- Job: joins the post of a floor-standing bar bender to the bending head above it. Datum: the post's axis.
- Below: a 70 mm square steel tube, 3 mm wall, 6 mm corner radius, permanently joined to this part.
- Above: the head, on M10 fasteners at (-19.2, +53.1), (-19.2, -53.1) and (55, 0) mm. A 22 mm spacer sits on top at each, with a 20 mm washer and a nut underneath, tightened from below.
- Keep clear: a 25 mm washer and its nut are fitted from below, past this part's edge, at (-38, +73) and (-38, -73).
- Load: 500 N pulled sideways about 1 m from the post's axis, so 500 N m of torque.
- Indoor workshop, visible; 2,000 a year.

The three fasteners already lie outside the tube, so the plate only has to reach them and leave room for a weld. That gives a clipped triangle, 117 x 136 mm, laser cut from 6 mm S355, welded to the post and powder coated.

The torque puts about 3.3 kN on the most loaded fastener: 500 N m x 58.5 mm / 9,300 mm², plus a third of the pull. Over 10 x 6 mm of hole wall that is 55 MPa.

At the narrowest places about 7 mm of plate stands out round the tube, as a land for the fillet weld. The two clipped corners pass the 25 mm washers with about 2 mm to spare; square corners would hit them. The nearest edge is still 12.5 mm from a hole's centre, so the 20 mm washers seat fully. Holes are 11 mm, the normal clearance for M10, and corners have a 6 mm radius.

The model, in CadQuery:

```python
"""Top plate."""

import math

import cadquery as cq

TOP_T, CORNER_R = 6, 6
TOP_HALF = [(-42, 48), (-22, 68), (-8, 68), (75, 15)]  # half of a clipped triangle
PIVOT_X = -95  # from the post's axis
REAR_BOLT_X, BOLT_HOLE = 150, 11  # ISO 273 clearance for M10
RING_R = 92.5
SCREW_ANGLE = math.radians(35)
RING_SCREWS = [
    (RING_R * math.cos(SCREW_ANGLE), side * RING_R * math.sin(SCREW_ANGLE))
    for side in (-1, 1)
]
MOUNTS = [(PIVOT_X + x, y) for x, y in (*RING_SCREWS, (REAR_BOLT_X, 0))]

result = (
    cq.Workplane("XY")
    .polyline([(x, -y) for x, y in TOP_HALF] + TOP_HALF[::-1])
    .close()
    .extrude(TOP_T)
    .edges("|Z")
    .fillet(CORNER_R)
    .faces(">Z")
    .workplane(origin=(0, 0, 0))
    .pushPoints(MOUNTS)
    .hole(BOLT_HOLE)
)
```
